Design the foot that ties a robot track to a concrete floor. An upright M24 stud carries the bed and sets its height; your part holds the stud's lower end and is anchored to the floor. Take the stud's axis as the datum, with x pointing away from the bed.

The bed's sheet cover ends at x = -40. Above the foot, a steel lug on the stud covers everything from x = -173 to 37 and y = -50 to 50. The installer drills for two bonded M16 anchors and tightens their nuts from straight above, with the bed already in place. Along one side a cable tray is fitted only after that: it starts at x = 40, and one of its stays crosses above an anchor of each foot.

With the arm stopping hard out to one side, a stud pushes down with about 16 kN or pulls up with about 7 kN. Expect wet floors. Quantity: 2,880 a year.

At 2,880 a year, a flat blank that comes off the laser nearly finished is the cheapest form. It is S235, 115 × 220 × 20, with 10 mm corner radii, then drilled, tapped and painted black against the wet, with the thread kept free of paint.

The anchor holes decide the length. They stand at y = ±80, so even the corners of an M16 nut are about 16 mm clear of the lug. At x = 20 they are 60 mm outside the cover, which leaves room for the drill. They are 20 in diameter, as a bonded M16 anchor needs an 18 mm hole in the concrete, which is drilled through the plate. The usual 17.5 clearance hole for M16 is half a millimetre too small for that drill. The anchor's mortar fills the gap round it.

The 20 mm thickness gives the M24 stud nearly its own diameter of thread, so no nut is needed underneath and the plate lies flat. Less its holes, the plate bears on about 24,100 mm², so 16 kN presses the concrete with 0.7 MPa.

CAD program (build123d, mm):

```python
"""Floor plate."""

import math
from typing import NamedTuple
from build123d import *

PITCH = {4: 0.7, 5: 0.8, 6: 1, 8: 1.25, 10: 1.5, 12: 1.75, 16: 2, 18: 1, 20: 2.5, 24: 3, 32: 1.5, 50: 1.5}  # M18, M32 and M50 are the fine threads of sensors, sockets and conduits
CLEARANCE = {4: 4.5, 5: 5.5, 6: 6.6, 8: 9, 10: 11, 12: 13.5, 16: 17.5, 20: 22, 24: 26}
COUNTERBORE = {5: 10, 6: 11, 8: 15, 10: 18, 12: 20, 16: 26, 20: 40}
Z = Vector(0, 0, 1)
CUT = Mode.SUBTRACT


def along(origin, z_dir, x_dir=None):
    return Plane(origin, x_dir=x_dir, z_dir=z_dir).location


def outline(corners, plane=Plane.XY):
    """A closed sketch through corners (u, v); a third number rounds that corner, or chamfers it if negative."""
    points, runs = [Vector(c[0], c[1]) for c in corners], []
    for k, corner in enumerate(corners):
        p, size = points[k], corner[2] if len(corner) > 2 else 0
        a, b = (points[k - 1] - p).normalized(), (points[(k + 1) % len(points)] - p).normalized()
        half = math.radians(a.get_angle(b)) / 2
        if size > 0:
            leg = size / math.tan(half)
            runs.append([p + a * leg, p + (a + b).normalized() * (size / math.sin(half) - size), p + b * leg])
        else:
            runs.append([p - a * size, p - b * size] if size else [p])
    edges = []
    for run, following in zip(runs, runs[1:] + runs[:1]):
        if len(run) > 1:
            edges.append(Edge.make_three_point_arc(*run) if len(run) == 3 else Edge.make_line(*run))
        if (following[0] - run[-1]).length > 1e-6:
            edges.append(Edge.make_line(run[-1], following[0]))
    face = Face(Wire(edges))
    return plane * (face if face.normal_at().Z > 0 else -face)


def oblong(u0, u1, v0, v1, corner=0):
    return [(u0, v0, corner), (u1, v0, corner), (u1, v1, corner), (u0, v1, corner)]


def grid(us, vs):
    return [(u, v) for u in us for v in vs]


def both(size, middle=0):
    return (middle - size, middle + size)


class Holes(NamedTuple):
    """Like holes: their mouths, the way into the metal, and a thread, a counterbore or a reamed size."""

    mouths: list
    way: Vector
    d: float
    depth: float
    blind: bool = False
    thread: bool = False
    reamed: bool = False
    bore: float = 0
    sunk: float = 0
    edge: float = 0

    def seats(self, frame=Pos(), lift=0):
        """Where the screws' heads bear."""
        return [frame * along(p + self.way * (self.sunk - lift), -self.way) for p in self.mouths]

    def drilled(self):
        """Diameter and depth of the drill's hole."""
        return (self.d - PITCH[self.d], self.depth + 2.5 * PITCH[self.d] * self.blind) if self.thread else (self.d, self.depth)

    def threads(self):
        return [{"male": False, "d": self.d, "pitch": PITCH[self.d], "from": list(p), "to": list(p + self.way * self.depth)} for p in self.mouths]


def plain(way, level, spots, d, depth, **more):
    """Holes that enter the plane at level; spots are its sketch coordinates."""
    mouths = [Vector(level, u, v) if way.X else Vector(u, level, v) if way.Y else Vector(u, v, level) for u, v in spots]
    return Holes(mouths, way, d, depth, **more)


def tapped(way, level, spots, size, depth, blind=True):
    return plain(way, level, spots, size, depth, thread=True, blind=blind)


def clear(way, level, spots, size, depth, sunk=0):
    return plain(way, level, spots, CLEARANCE[size], depth, bore=COUNTERBORE[size] if sunk else 0, sunk=sunk)


def drill(*patterns):
    """Cuts hole patterns from the piece that is being built."""
    tools = []
    for holes in patterns:
        r, (core, deep) = holes.d / 2, holes.drilled()
        mouth = [(holes.bore / 2, 0), (holes.bore / 2, -holes.sunk), (r, -holes.sunk)] if holes.sunk else [(r, 0)]
        if holes.edge:
            mouth[:1] = [(mouth[0][0] + holes.edge, 0), (mouth[0][0], -holes.edge)]
        run_out = [(core / 2, -holes.depth), (core / 2, -deep)] if deep > holes.depth else []
        tip = deep + 0.3 * core * holes.blind
        tool = Solid.revolve(outline([(0, 0), *mouth, (r, -holes.depth), *run_out, (0, -tip)], Plane.XZ), 360, Axis.Z)
        tools += [along(p, -holes.way) * tool for p in holes.mouths]
    if tools:
        add(tools, mode=CUT)


JACK_STUD = (24, 130)
FLOOR_PLATE, FLOOR_PLATE_T = oblong(-55, 60, -110, 110, 10), 20
JACK_TAP = tapped(-Z, FLOOR_PLATE_T, [(0, 0)], JACK_STUD[0], FLOOR_PLATE_T, False)
ANCHOR_HOLES = clear(-Z, FLOOR_PLATE_T, grid([20], both(80)), 16, FLOOR_PLATE_T)._replace(d=20)  # for bonded M16 anchors, which are set on site: their 18 mm drill passes through the plate


def make_flat(corners, plane, thickness, *holes):
    with BuildPart() as flat:
        extrude(outline(corners, plane), thickness)
        drill(*holes)
    return flat.part


result = make_flat(FLOOR_PLATE, Plane.XY, FLOOR_PLATE_T, JACK_TAP, ANCHOR_HOLES)
```
